The control electrics of a glass lifter stand on one carrier above its two batteries. It must come off whole for battery work. Yearly need: 200.

All positions (x, y) in mm from the front axle's centre:

- Rests on two frame plates, 20 thick, centred at y = ±232, with M8 threads at x = 360 and 730. Stay within x = 320 to 790 and y = ±255.
- Seven units, 5 kg together, on M5 screws from above: (385, -178), (385, -62); (385, -23), (385, 53); (457, -50), (623, -50); (352, 165), (568, 165); (622, 185), (738, 185); (477, 62), (603, 62); (502, -195), (578, -195).
- A circuit board on six M3 standoffs: x = 646 and 764; y = -79, 25 and 129.
- Battery terminals, 18 across, 72 below at (452, -170) and (627, -170). A spanner must reach them from above, and their leads rise past the carrier.

Everything is screwed on from above and nobody can hold a nut underneath, so the threads are in the plate itself. At 5 mm thick it gives M5 and M3 screws a full diameter of thread. It also spans the 464 mm between the screw rows as a plain flat sheet, without folds.

The shelf is 450 × 492 mm, laser-cut from S235, tapped and zinc-plated. Four 9 mm holes take the M8 screws into the frame.

Two notches, 44 mm wide, run in from the edge to y = -148, past the terminals at -170. They leave room for a spanner. Because they are open at the edge, the shelf lifts off past leads that are still on their terminals; closed holes would trap them. The notches' inner corners are rounded to 15 mm, and one small unit stands on the tongue between them.

The model, in OpenSCAD:

```openscad
// Shelf. Open notches over the two outer terminals let a spanner down to them, and the shelf lift off past their leads.

$fn = 96;

HEAVY = 20;
CLEAR_M8 = 9;
FRAME_Y = 222;
BATTERY_X = [452, 627];
TERMINAL_Y = 170;
SHELF_X = [330, 780];
SHELF_T = 5;
SHELF_SCREW_X = [360, 730];
SHELF_NOTCH = 44;
FUSE_AT = [385, -120];
CONTACTOR_AT = [385, 15];
CONTROLLER_AT = [540, -50];
CHARGER_AT = [460, 165];
RECEIVER_AT = [680, 185];
FUSE = [36, 100, 30];
CONTACTOR = [56, 60, 62];
CONTROLLER = [150, 120, 48];
CHARGER = [200, 100, 60];
RECEIVER = [100, 70, 40];
LIMITER_AT = [540, 62];
LIMITER = [110, 76, 40];
BACKUP_AT = [540, -195];
BACKUP = [60, 34, 24];
BOARD_AT = [705, 25];
BOARD_HOLES = [for (x = [-59, 59], y = [-104, 0, 104]) [x, y]];

SIDES = [-1, 1];

// Round holes of diameter d.
module holes(d, places) {
    for (at = places)
        translate(at) circle(d = d);
}

module rounded_rectangle(size, r) {
    offset(r = r)
        square([size[0] - 2 * r, size[1] - 2 * r], center = true);
}

// Where the two screws of a unit on the shelf stand: beyond its shorter sides.
function feet(size) = [
    for (s = SIDES)
        size[0] > size[1] ? [s * (size[0] / 2 + 8), 0] : [0, s * (size[1] / 2 + 8)]
];

SHELF_UNITS = [
    [FUSE_AT, FUSE],
    [CONTACTOR_AT, CONTACTOR],
    [CONTROLLER_AT, CONTROLLER],
    [CHARGER_AT, CHARGER],
    [RECEIVER_AT, RECEIVER],
    [LIMITER_AT, LIMITER],
    [BACKUP_AT, BACKUP]
];
UNIT_SCREWS = [for (unit = SHELF_UNITS) for (foot = feet(unit[1])) unit[0] + foot];
SHELF_SCREWS = [for (x = SHELF_SCREW_X, s = SIDES) [x, s * (FRAME_Y + HEAVY / 2)]];
TERMINALS = [for (x = BATTERY_X) [x, -TERMINAL_Y]];

linear_extrude(height = SHELF_T)
    difference() {
        translate([(SHELF_X[0] + SHELF_X[1]) / 2, 0])
            rounded_rectangle([SHELF_X[1] - SHELF_X[0], 2 * (FRAME_Y + HEAVY + 4)], 8);
        holes(CLEAR_M8, SHELF_SCREWS);
        holes(5, UNIT_SCREWS);
        holes(3, [for (at = BOARD_HOLES) BOARD_AT + at]);
        for (at = TERMINALS)
            translate(at + [0, SHELF_NOTCH / 2 - TERMINAL_Y / 2])
                rounded_rectangle([SHELF_NOTCH, TERMINAL_Y], 15);
    }
```
